Datum: the robot's centre at floor level, nose toward -y.

- Upper half of a flat water tank that clips under a floor robot's tail. It closes the water in and places the tank.
- Lower half: a D of radius 160 behind y = 55, rim at z = 15.1, with a 1.4 mm wall round the water. This wall passes behind the latches, which slide in dry front corners, and its inside corners are rounded by 1 mm. A weld ridge 0.6 wide and 0.4 high runs round its top, up to z = 15.5.
- Robot above: a flat face at z = 17.
- That face has two holes of 9 mm at (±53.5, 105.5), 24 deep, with 1 mm chamfers. The tank should find them from 3 mm aside.
- Magnets of 6 × 2 in the robot at (±55, 136) face matching ones in the tank.
- Two latch hooks, 5 wide, come up at y = 61.6 between x = ±111.8 and ±119, travel included.
- Filling: a soft bung for a 14 mm hole at (110, 88), with a head 22 × 1.4 and a pull tab 8 wide that reaches 18 from its axis, toward 125 degrees from +x. It must lie flush.
- Sideways drag of the cloth: up to 14 N, at a friction of 0.6 under the robot's whole 23.5 N.
- 0.2 l of water; the user should see the level.
- 30,000 a year.

The lid must be watertight for life and show the level, so it is smoky translucent ABS, welded ultrasonically to a base of the same plastic.

The plate is 1.4 mm thick. It is drawn standing on the weld ridge, with its top at z = 16.9; the weld sinks it by 0.4 mm to z = 16.5, which is 0.5 mm under the robot. A skirt 1.5 mm deep drops inside the water wall with 0.15 mm of play and centres the two halves for welding. Sharp outer corners would cut into the wall's rounded ones, by 0.2 mm at the two front corners and by 0.07 mm at the two where the wall behind the latches meets the round rear. So the skirt's outer corners are rounded by 0.85 mm, about the same centres as the wall's 1 mm, which keeps the 0.15 mm all round.

Two pegs of 8.6 mm take the cloth's drag. They stand 10 mm high, and their last 4 mm is a cone, which with the chamfered holes finds the way from 3 mm aside. They are hollow, with walls of about 1.4 mm, so that they don't sink.

The bung's head lies in a recess as deep as the plate, over a 1.6 mm floor with the 14 mm hole. The recess runs on past the tab for a fingernail. Thickened places hold the magnets in blind pockets, clear of the water. Two slots pass the hooks outside the water room.

The model, in FreeCAD:

```python
"""Tank top."""

import FreeCAD as App
import Part
from FreeCAD import Vector
from math import atan2, cos, degrees, hypot, radians, sin, tan


def polar(r, angle, centre=(0, 0)):
    return centre[0] + r * cos(radians(angle)), centre[1] + r * sin(radians(angle))


def pairs(*places):
    return [(side * x, y) for x, y in places for side in SIDES]


SIDES = (1, -1)
THIN = 1.6
PLAY = 0.2
BODY_R = 165
TANK_BAY_Z = 17
TOWER_BORE = 9
MAGNET_D = 6
MAGNET_H = 2
TANK_R = 160
TANK_Y = 55
TANK_TOP = 16.9
TANK_WALL = 1.4
TANK_JOINT = TANK_TOP - TANK_WALL
TANK_PEGS = pairs((53.5, 105.5))
PEG_H = 10
PEG_CONE = 4
TANK_MAGNETS = pairs((55, 136))  # they carry its rear
FILL_AT, FILL_D, FILL_BORE = (110, 88), 22, 14
FILL_TAB, FILL_TAB_W, FILL_TAB_TURN = 14, 8, 125
BAFFLE_X = 85.5
LATCH_Y = (56.9, 66.3)
LATCH_HEEL = 131.5
LATCH_TRAVEL = 3
LATCH_MID, LATCH_WINDOW, HOOK_X, HOOK_W = sum(LATCH_Y) / 2, (117, 130.5), 114.8, 5


def rect(x0, x1, y0, y1, z0, z1):
    return Part.makeBox(x1 - x0, y1 - y0, z1 - z0, Vector(x0, y0, z0))


def discs(d, places, z0, z1):
    return [Part.makeCylinder(d / 2, z1 - z0, Vector(x, y, z0)) for x, y in places]


def link(a, b, d, z0, z1):
    """Two circles and the tangents between them."""
    way = degrees(atan2(b[1] - a[1], b[0] - a[0]))
    first = [Vector(*polar(d / 2, way + t, a), z0) for t in (90, 180, -90)]
    second = [Vector(*polar(d / 2, way + t, b), z0) for t in (-90, 0, 90)]
    wire = Part.Wire([
        Part.Arc(*first).toShape(),
        Part.LineSegment(first[2], second[0]).toShape(),
        Part.Arc(*second).toShape(),
        Part.LineSegment(second[2], first[0]).toShape(),
    ])
    return Part.Face(wire).extrude(Vector(0, 0, z1 - z0))


def both(solid):
    """The solid and its mirror image on the other side of the robot."""
    return [solid, solid.mirror(Vector(0, 0, 0), Vector(1, 0, 0))]


def uprights(solid):
    """The straight vertical edges."""
    found = []
    for e in solid.Edges:
        if len(e.Vertexes) == 2:
            a, b = (v.Point for v in e.Vertexes)
            if hypot(b.x - a.x, b.y - a.y) < 1e-5:
                found.append(e)
    return found


def tank_plan(inset, z0, z1):
    disc = Part.makeCylinder(TANK_R - inset, z1 - z0, Vector(0, 0, z0))
    plan = disc.common(rect(-BODY_R, BODY_R, TANK_Y + inset, BODY_R, z0, z1))
    return plan.makeFillet(5 - inset, uprights(plan))


def latch_way(by, inset, z0, z1):
    """The dry corner in which the right latch slides."""
    y0, y1 = LATCH_Y[0] - PLAY - by - inset, LATCH_Y[1] + PLAY + by + inset
    heel = LATCH_HEEL - LATCH_TRAVEL - 0.3 - by * 0.4 - inset * tan(radians(22.5))
    x0 = BAFFLE_X + 1 - by - inset
    points = [(x0, y0), (BODY_R, y0), (BODY_R, y1 + BODY_R - heel), (heel, y1), (x0, y1), (x0, y0)]
    wire = Part.makePolygon([Vector(x, y, z0) for x, y in points])
    return Part.Face(wire).extrude(Vector(0, 0, z1 - z0))


def water_room(inset, z0, z1):
    disc = Part.makeCylinder(TANK_R - TANK_WALL - inset, z1 - z0, Vector(0, 0, z0))
    room = disc.common(rect(-BODY_R, BODY_R, TANK_Y + TANK_WALL + inset, BODY_R, z0, z1))
    return room.cut(both(latch_way(TANK_WALL, inset, z0, z1)))


def baffle_corners(room):
    """The two upright edges where the room turns around the latch ways."""
    return [e for e in uprights(room)
            if abs(e.CenterOfMass.x) < BAFFLE_X + 1 and e.CenterOfMass.y > LATCH_Y[1]]


def recess(by, z0, z1):
    disc = discs(FILL_D + by, [FILL_AT], z0, z1)[0]
    tab = link(FILL_AT, polar(FILL_TAB + 5, FILL_TAB_TURN, FILL_AT), FILL_TAB_W + by, z0, z1)
    return disc.fuse(tab).removeSplitter()


def make_tank_top():
    top = tank_plan(0.06, TANK_JOINT, TANK_TOP)

    # The skirt follows the rounded inside corners of the water wall
    skirt = water_room(0.15, TANK_JOINT - 1.5, TANK_JOINT)
    outer_corners = [e for e in uprights(skirt)
                     if not (abs(e.CenterOfMass.x) < BAFFLE_X + 1 and e.CenterOfMass.y > LATCH_Y[1])]
    skirt = skirt.makeFillet(1 - 0.15, outer_corners)
    skirt = skirt.makeFillet(1 + 0.15, baffle_corners(skirt))
    inside = water_room(1.15, TANK_JOINT - 1.5, TANK_JOINT)
    inside = inside.makeFillet(1.15, baffle_corners(inside))
    skirt = skirt.cut(inside)

    pads = [skirt, recess(4, TANK_JOINT - THIN, TANK_JOINT)]
    pads += discs(MAGNET_D + 3, TANK_MAGNETS, TANK_JOINT - THIN, TANK_JOINT)

    r, tip, neck = TOWER_BORE / 2 - PLAY, TANK_TOP + PEG_H, TANK_TOP + PEG_H - PEG_CONE
    pockets = []
    for x, y in TANK_PEGS:
        pads.append(Part.makeCone(r, r - 0.1, neck - TANK_TOP, Vector(x, y, TANK_TOP)))
        pads.append(Part.makeCone(r - 0.1, r - 2.2, tip - neck, Vector(x, y, neck)))
        lower = Part.makeCone(r - TANK_WALL, r - TANK_WALL - 0.1, neck - 0.4 - TANK_JOINT, Vector(x, y, TANK_JOINT))
        upper = Part.makeCone(r - TANK_WALL - 0.1, r - 3, tip - TANK_WALL - neck + 0.4, Vector(x, y, neck - 0.4))
        pockets.append(lower.fuse(upper))
    top = top.fuse(pads).removeSplitter()

    pockets.append(recess(1, TANK_JOINT, TANK_TOP))
    pockets += discs(MAGNET_D + 0.1, TANK_MAGNETS, TANK_BAY_Z - MAGNET_H, TANK_TOP)
    pockets += discs(FILL_BORE, [FILL_AT], TANK_JOINT - THIN, TANK_TOP)
    pockets += both(rect(HOOK_X - LATCH_TRAVEL - 0.3, LATCH_WINDOW[0] + 2.3,
                         LATCH_MID - HOOK_W / 2 - 0.3, LATCH_MID + HOOK_W / 2 + 0.3,
                         TANK_JOINT, TANK_TOP))
    for pocket in pockets:
        top = top.cut(pocket)
    return top.removeSplitter()


result = make_tank_top()
Part.show(result)
```
